We need a wheel rim for a slow exhibit vehicle, white and clean on its outer face, since visitors see it from close by. Use that face as datum and measure inward.

The tyre is bought, 100 x 48 mm: its foot is 42 wide and sits on a 76 mm diameter, and its flanks close on 81 mm at both sides. It is stretched on and glued. The wheel is driven by a hub with an 18 mm shoulder at 19 and a hexagon from there out to 12, which is 12 across flats with its corners cut to 13.2. An M4 cap screw, head 4 high, with a 12 x 1 washer holds the wheel on from outside and mustn't stand proud. A fixed motor mount reaches into the wheel from behind as far as 35, everywhere within 30 mm of the axis.

Torque peaks at 1.3 N·m, and the load is 16 N normally and 137 N at worst. Eight a year, dry sand.

Eight rims a year don't repay a mould, so I turn them from white ABS rod, which needs no paint. The hollow behind the face and the hexagon socket are milled.

The tyre fixes the outside: a 76 mm seat, 42 long, between two 81 mm lips of 2.5, or 47 wide in all. The bore is 70 mm. That leaves a 3 mm wall under the tyre and 5 mm of air round the motor mount.

A 4 mm dish joins this ring to a 24 mm boss, which ends at 19 on the hub's shoulder. The socket is 12.1 across flats and 7.5 deep, half a millimetre deeper than the hexagon is long, so the boss seats on the shoulder. Its corners have a 1.6 radius for the cutter and still clear the hub's trimmed ones.

Outside, a recess 15 wide and 6 deep hides washer and screw head 1 mm below the face. Between recess and socket, 5.5 mm of plastic is clamped.

CAD program (build123d, mm):

```python
"""Rim. The dish's face on z = 0."""

from build123d import *

CLEAR = {2.5: 2.9, 3: 3.4, 4: 4.5}
DISH_D = 81
RIM_W = 47
RIM_LIP = 2.5
RIM_SEAT_D = 76
RIM_BORE = 70
DISH_T = 4
RIM_BOSS_D = 24
RIM_BOSS_L = 19
RECESS_D = 15
RECESS_DEPTH = 6
HEX_AF = 12  # the usual 12 mm model wheel hexagon
HEX_PLAY = 0.1
SOCKET_DEPTH = 7.5
SOCKET_R = 1.6


def half_section(points):
    """The (radius, z) outline of a round piece."""
    with BuildSketch(Plane.XZ, mode=Mode.PRIVATE) as section:
        Polygon(*points, align=None)
    return section.sketch


RIM_OUTSIDE = [(DISH_D / 2 - 0.8, 0), (DISH_D / 2, -0.8), (DISH_D / 2, -RIM_LIP), (RIM_SEAT_D / 2, -RIM_LIP), (RIM_SEAT_D / 2, RIM_LIP - RIM_W),
               (DISH_D / 2, RIM_LIP - RIM_W), (DISH_D / 2, 0.8 - RIM_W), (DISH_D / 2 - 0.8, -RIM_W)]


def hexagon_socket():
    with BuildSketch(mode=Mode.PRIVATE) as socket:
        RegularPolygon((HEX_AF + HEX_PLAY) / 2, 6, major_radius=False)
        fillet(socket.vertices(), SOCKET_R)
    return socket.sketch


inside = [(RIM_BORE / 2, -RIM_W), (RIM_BORE / 2, -DISH_T), (RIM_BOSS_D / 2, -DISH_T), (RIM_BOSS_D / 2, -RIM_BOSS_L), (CLEAR[4] / 2, -RIM_BOSS_L),
          (CLEAR[4] / 2, -RECESS_DEPTH), (RECESS_D / 2, -RECESS_DEPTH), (RECESS_D / 2, -0.5), (RECESS_D / 2 + 0.5, 0)]
with BuildPart() as rim:
    revolve(half_section(RIM_OUTSIDE + inside), Axis.Z)
    with BuildSketch(Plane.XY.offset(-RIM_BOSS_L)):
        add(hexagon_socket())
    extrude(amount=SOCKET_DEPTH, mode=Mode.SUBTRACT)

result = rim.part
```
